Housing of a grass cutter's motor. Two pairs of swinging links carry it and the guard below. 100 a year.

Datum: centre of its bottom face; y outward, z up.
- Two 6 mm rods along x at y 37.5, z 10 and 73, in bushes 10 × 14 with a 2 mm flange. The links' inner faces are 62 apart.
- Motor: 36 diameter, axis at y 6.5, top at z 40. It stands on a 3 mm aluminium plate under the guard's top, which carries its heat into the cutter's blast.
- Guard below and lid above: M3 screws at x ±21.5, y ±21.5. The lid's screw seats lie at z 79.5; its rim laps 3 over the housing.
- A 6 mm cable leaves inward at z 73.5 by a bushing for a 12 mm hole with 10.8 flats, in a 2.2 wall. Its three 2.5 leads must stay off the turning motor.
- A raised flap is pinned by an M4 screw at y 40.5, z 54.5.
- Hanging weight 9 N. Wet clippings all round.

The rods, 63 mm apart, set the height: the motor ends at 40, but the upper rod and the cable need the walls to reach 82.5. The plan is a 57 mm square with 2.5 mm walls, which leaves 1.5 mm between motor and outer wall. Nothing is vented, so clippings stay out.

Four ears, each 12 mm wide, stand out from the outer wall. With the bush flanges they measure 61 across and run between the links with 0.5 mm at each side. The weight hangs about 31 mm inside the rods and loads them with only 9 × 31/63 = 4.4 N sideways. Alignment matters more, so each pair of seats is reamed in line to 9.97 mm.

Corner columns take the M3 inserts. The wall's thin upstand goes under the lid's rim and sheds water. A duct of 10 × 4 on the inner wall guides the leads past the motor, and a boss between the ears takes the flap's screw.

Ears, duct and columns in one piece call for PA12 powder printing.

The model, in CadQuery:

```python
"""Motor housing.

Drawn in the mower's frame: the centre of the bottom face lies at y -110.5, z 75.5, and outward is -y.
"""

import cadquery as cq

WALL = 2.5  # printed shells
SEAM = 0.3  # gap between printed covers
GRIP_HOLE, GRIP_FLATS, GRIP_HEAD, GRIP_WALL = 12, 10.8, 15, 2.2  # strain relief bushing for a 6 mm cable
ROD_Y = -148
ROD_ZS = (148.5, 85.5)
PRESS = 0.03
HEAD_Y = -110.5
HEAD_W = 57
HEAD_R = 5
HEAD_TOP = 158
HEAD_SCREW = 21.5
EAR_X, EAR_TIP_Y, EAR_BUSH_D, EAR_EDGE = 16.5, -156, 10, 1
LEAD_IN = 0.4
LID_RIM = 1.1
LID_LAP = 3
POST_LOW = 155
CATCH_W, CATCH_Z = 14, 130
GUARD_TOP = 75.5
HINGE_Y = -144
HINGE_Z = 82.5
HEAD_WAY_X, HEAD_WAY_Z, HEAD_COLUMN_D, HEAD_COLUMN_L = 0, 149, 10, 10  # so high that at the lowest cut the cable still leaves above the rod at the lower links' inner ends
DUCT_W, DUCT_DEPTH, DUCT_T, DUCT_ZS = 10, 4, 1.5, (90, 118)  # holds the motor's three leads off its turning bell
INSERT = {3: 5, 4: 6, 5: 7}

DUCT_Y = HEAD_Y + HEAD_W / 2 - WALL - DUCT_DEPTH / 2
CATCH_Y = HINGE_Y - (HINGE_Z - GUARD_TOP)  # where the raised flap lies


def head_square(low, height, inset=0):
    width = HEAD_W - 2 * inset
    section = cq.Sketch().rect(width, width).vertices().fillet(max(HEAD_R - inset, 2.5))
    return cq.Workplane("XY", origin=(0, HEAD_Y, low)).placeSketch(section).extrude(height)


def insert_seat(workplane, m):
    """Holes for threaded inserts, sunk against the workplane's normal."""
    return workplane.circle((m + 1) / 2).extrude(-(INSERT[m] + 2.5))


face, back = HEAD_Y - HEAD_W / 2, HEAD_Y - HEAD_W / 2 + HEAD_R + 1
upper = [(back, HEAD_TOP), (face - 0.4, HEAD_TOP), (face - 0.4, 160.5), (EAR_TIP_Y + 4.5, 160.5), (EAR_TIP_Y, 156), (EAR_TIP_Y, 146.5), (face, 121.5), (back, 121.5)]
lower = [(back, 113), (face, 113), (EAR_TIP_Y + 0.5, 90), (EAR_TIP_Y + 0.5, 80.5), (EAR_TIP_Y + 5, GUARD_TOP + 1), (back, GUARD_TOP + 1)]

ears = (
    cq.Workplane("YZ", origin=(EAR_X, 0, 0))
    .polyline(upper).close()
    .polyline(lower).close()
    .extrude(HEAD_W / 2 - EAR_X)
)
ears = ears.edges("|X").filter(lambda e: e.Center().y < face - HEAD_R).fillet(3.5)
ears = ears.faces("|X").edges().filter(lambda e: e.BoundingBox().ymin < face - 1).chamfer(EAR_EDGE)
bush_d = EAR_BUSH_D - PRESS
ears = (
    ears.copyWorkplane(cq.Workplane("YZ", origin=(HEAD_W / 2, 0, 0)))
    .pushPoints([(ROD_Y, z) for z in ROD_ZS])
    .cskHole(bush_d, bush_d + 2 * LEAD_IN, 90)
    .mirror("YZ", union=True)
)

# the raised flap is pinned to this boss
catch = (
    cq.Workplane("YZ")
    .polyline([(face + 1, CATCH_Z - 15), (CATCH_Y, CATCH_Z - 5), (CATCH_Y, CATCH_Z + 6), (CATCH_Y + 3, CATCH_Z + 13), (face + 1, CATCH_Z + 13)])
    .close()
    .extrude(CATCH_W / 2, both=True)
)

housing = (
    ears
    .union(head_square(GUARD_TOP, HEAD_TOP - GUARD_TOP))
    .union(head_square(HEAD_TOP, LID_LAP, LID_RIM + SEAM))
    .union(catch)
    .cut(head_square(GUARD_TOP, HEAD_TOP + LID_LAP - GUARD_TOP, WALL))
    .cut(insert_seat(cq.Workplane("XZ", origin=(0, CATCH_Y, CATCH_Z)), 4))
)

# Corner bosses and cable way
for z, way in ((POST_LOW, 1), (GUARD_TOP, -1)):
    plane = cq.Plane(origin=(0, HEAD_Y, z), xDir=(1, 0, 0), normal=(0, 0, way))
    corners = cq.Workplane(plane).rarray(2 * HEAD_SCREW, 2 * HEAD_SCREW, 2, 2)
    housing = housing.union(corners.circle(HEAD_COLUMN_D / 2).extrude(-HEAD_COLUMN_L))
    corners = cq.Workplane(plane).rarray(2 * HEAD_SCREW, 2 * HEAD_SCREW, 2, 2)
    housing = housing.cut(insert_seat(corners, 3))

# Hole with two flats for the strain relief bushing, in a wall that is thinned round it
way_origin = (HEAD_WAY_X, HEAD_Y + HEAD_W / 2, HEAD_WAY_Z)
grip_recess = cq.Workplane("XZ", origin=way_origin).circle((GRIP_HEAD + 1.5) / 2).extrude(WALL - GRIP_WALL)
grip_hole = (
    cq.Workplane("XZ", origin=way_origin)
    .circle(GRIP_HOLE / 2)
    .extrude(WALL)
    .intersect(cq.Workplane("XZ", origin=way_origin).rect(GRIP_FLATS, GRIP_HEAD).extrude(WALL))
)
housing = housing.cut(grip_recess).cut(grip_hole)

duct = (
    cq.Sketch()
    .rect(DUCT_W + 2 * DUCT_T, DUCT_DEPTH + 2 * DUCT_T)
    .vertices()
    .fillet(DUCT_T)
    .reset()
    .rect(DUCT_W, DUCT_DEPTH, mode="s")
)
housing = housing.union(
    cq.Workplane("XY", origin=(HEAD_WAY_X, DUCT_Y, DUCT_ZS[0]))
    .placeSketch(duct)
    .extrude(DUCT_ZS[1] - DUCT_ZS[0])
)

result = housing
```
